- Seal the joint between a lamp housing and the end of the camera cheek that carries it, on a sewer camera.
- Datum: the middle of the joint's straight inner edge. Both faces are flat. Their outer edge is an arc of 50 mm radius, centred 31.5 mm inside the datum.
- The lamp chamber opens into the joint: a slot 33 by 10.4 mm, centred 7 mm out, with a notch 6 mm wide that reaches 15 mm out.
- A lamp wire crosses 12.7 mm out, from a 2.4 mm sleeve that ends at the joint.
- Four M2 screws cross at 19.5 mm to each side and 8.2 out, and at 26.5 mm to each side and 3.3 out.
- Up to 5 m of dirty water outside, a warm lamp inside.
- 300 a year.

The narrowest land is along the inner edge, where the chamber comes within 1.8 mm of it. An O-ring groove won't fit there, so I use a flat gasket over the whole joint. It is laser-cut from 0.5 mm NBR sheet, which needs no tool.

The outline stays 0.3 mm inside the arc and 0.2 mm inside the straight edge, so squeezed rubber doesn't stand out. The ends are cut square at 36 mm to each side, well beyond the outer screws.

The gasket isn't opened up to match the chamber. It runs across it like a lid, with a 4 mm hole for the wire, so there is no thin frame to stretch during fitting. The screw holes are 2.4 mm. Tightened to 0.4 mm, the rubber is squeezed by a fifth.

CAD program (FreeCAD, mm):

```python
"""Lamp gasket. x runs across the cheek, y outward."""

import FreeCAD as App
import Part
from FreeCAD import Vector

SIDES = (-1, 1)
CAMERA_R = 50
CHEEK_Y = 31.5
GASKET_T = 0.5
LAMP_SCREWS = [(s * v, out) for v, out in ((19.5, 8.2), (26.5, 3.3)) for s in SIDES]  # across and outward
LAMP_WIRE_OUT = 12.7

gasket = Part.makeCylinder(CAMERA_R - 0.3, GASKET_T, Vector(0, -CHEEK_Y, 0))
gasket = gasket.common(Part.makeBox(72, 20, GASKET_T, Vector(-36, 0.2, 0)))

holes = [Part.makeCylinder(2, GASKET_T, Vector(0, LAMP_WIRE_OUT, 0))]
holes += [Part.makeCylinder(1.2, GASKET_T, Vector(x, y, 0)) for x, y in LAMP_SCREWS]
gasket = gasket.cut(holes)

result = gasket
Part.show(result)
```
